- Lies between a quadcopter's battery and the metal plate that carries it, and stops the battery from slipping under its straps.
- Battery: soft-cased, 67 x 47 mm underneath, 250 g, taken off after every flight.
- Plate: 44 mm wide, but only 39.4 mm where the two straps pass round it. Three pairs of triangular windows lighten it, each 18 mm long and reaching from 1.5 to 13 mm off the centre line; the pairs are centred 30 and 9 mm ahead of the battery's middle and 27 mm behind it.
- Two countersunk screws lie flush in the plate under the battery, 9 mm either side of the centre line and 7.5 mm behind the battery's middle. Their heads are 6.7 mm across, and a repairer must reach them without peeling anything off.
- It must stay on the plate when the battery is lifted. Outdoor use.
- 400 pieces a year.

Grip and weather both point to rubber, so the pad is EPDM with an adhesive back, die-cut from 2 mm sheet. The adhesive keeps it on the plate each time the battery comes off. About a quarter of the pad lies over the plate's windows, which leaves some 1500 mm² stuck down; that is ample. The battery only rests on the pad, so lifting it hardly pulls at the adhesive. A jolt of ten times the battery's weight pushes the pad sideways with 25 N, under 0.02 N/mm², and such an adhesive bears several times that for a moment.

It measures 62 x 34 mm, a little shorter than the battery. The width stays 2.7 mm inside the plate's narrow places on each side, so the straps never rub its edge. Corners of 4 mm radius give a fingernail or a sliding battery less to lift.

Two holes of 7.2 mm sit over the countersunk screws, just wider than their heads. A driver goes straight through, and the plate comes off with the pad still stuck to it.

The part in FreeCAD (millimetres):

```python
"""Battery pad, upward from the plate's top. X points forward from the quadcopter's centre, 21 mm ahead of the battery's middle."""

import FreeCAD as App
import Part
from FreeCAD import Vector

STANDOFFS = [(28.5, 9), (-28.5, 9), (-68, 17)]  # each also mirrored
PAD_T, PAD_X, PAD_W = 2, (-52, 10), 34


def both_sides(points):
    return [(x, side * y) for x, y in points for side in (-1, 1)]


SUNK_STANDOFFS = both_sides(STANDOFFS[1:2])

pad = Part.makeBox(PAD_X[1] - PAD_X[0], PAD_W, PAD_T, Vector(PAD_X[0], -PAD_W / 2, 0))
pad = pad.makeFillet(4, [e for e in pad.Edges if e.BoundBox.ZLength > PAD_T / 2])
for x, y in SUNK_STANDOFFS:  # ways to the two screws under it
    pad = pad.cut(Part.makeCylinder(3.6, PAD_T + 2, Vector(x, y, -1)))

result = pad
Part.show(result)
```
